In a self-driving car an electric actuator works the brake pedal through a wire cable. This lever takes the cable's pull and turns the pedal's pivot tube with it.

Datum: the axis of the pivot tube.

- The pivot tube is steel, 25 mm in outside diameter, and the lever must turn it without slip.
- The cable is 3 mm thick, with a swaged loop at its end. It pulls forward, 44 mm above the axis when the pedal is released.
- Pull: 750 N in use, 1,000 N at most.
- The lever swings 20 degrees forward.
- A flat beam lies 28 mm below the axis and must not be touched.
- One a year.

A flat plate in line with the pull is enough, because the cable loads it only in its own plane. I laser-cut it from 4 mm S355, tumble the edges and weld it round the tube, through a 25.2 mm hole that slides over the 25 mm diameter.

The cable's eye is a 6 mm hole, 44 mm above the axis, which lets the 3 mm loop through and leaves at least 7 mm of steel round it.

The plate is 40 mm wide at the tube and tapers to 18 mm at the top, as the bending moment does. Just above the tube 1,000 N x 31 mm bends a section about 37 mm wide: 34 MPa. The lower end is rounded and reaches about 20 mm from the axis, so it clears the beam by more than 7 mm through the whole swing.

The model, in OpenSCAD:

```openscad
// Pull lever.

$fn = 96;

LUG_T = 4;
SLEEVE_D = 25;
PULL_ARM = 44;
eps = 0.01;

function xy(p) = [p[0], p[1]];
function unit(v) = v / norm(v);

// The arc that rounds corner p = (u, v, radius) between its neighbours a and b.
function corner(a, p, b) =
    let (
        u = unit(xy(a) - xy(p)),
        v = unit(xy(b) - xy(p)),
        half_angle = acos(u * v) / 2,
        centre = xy(p) + unit(u + v) * p[2] / sin(half_angle),
        start = atan2(-u[1], -u[0]) - 90,
        sweep = 180 - 2 * half_angle,
        n = ceil($fn * sweep / 360)
    )
    [for (i = [0 : n])
        let (t = start + sweep * i / n)
        centre + p[2] * [cos(t), sin(t)]];

// A face through counterclockwise corners (u, v, radius).
module outline(points) {
    n = len(points);
    polygon([for (i = [0 : n - 1])
        each corner(points[(i + n - 1) % n], points[i], points[(i + 1) % n])]);
}

// A symmetric outline from its right half.
function both(half) = concat(
    half,
    [for (i = [len(half) - 1 : -1 : 0]) [-half[i][0], half[i][1], half[i][2]]]
);

module bore(d, z0, z1, at = [0, 0]) {
    translate([at[0], at[1], z0 - eps])
        cylinder(d = d, h = z1 - z0 + 2 * eps);
}

difference() {
    linear_extrude(LUG_T)
        outline(both([[20, -20, 19], [20, 8, 20], [9, PULL_ARM + 10, 8]]));
    bore(SLEEVE_D + 0.2, 0, LUG_T);
    bore(6, 0, LUG_T, [0, PULL_ARM]);
}
```
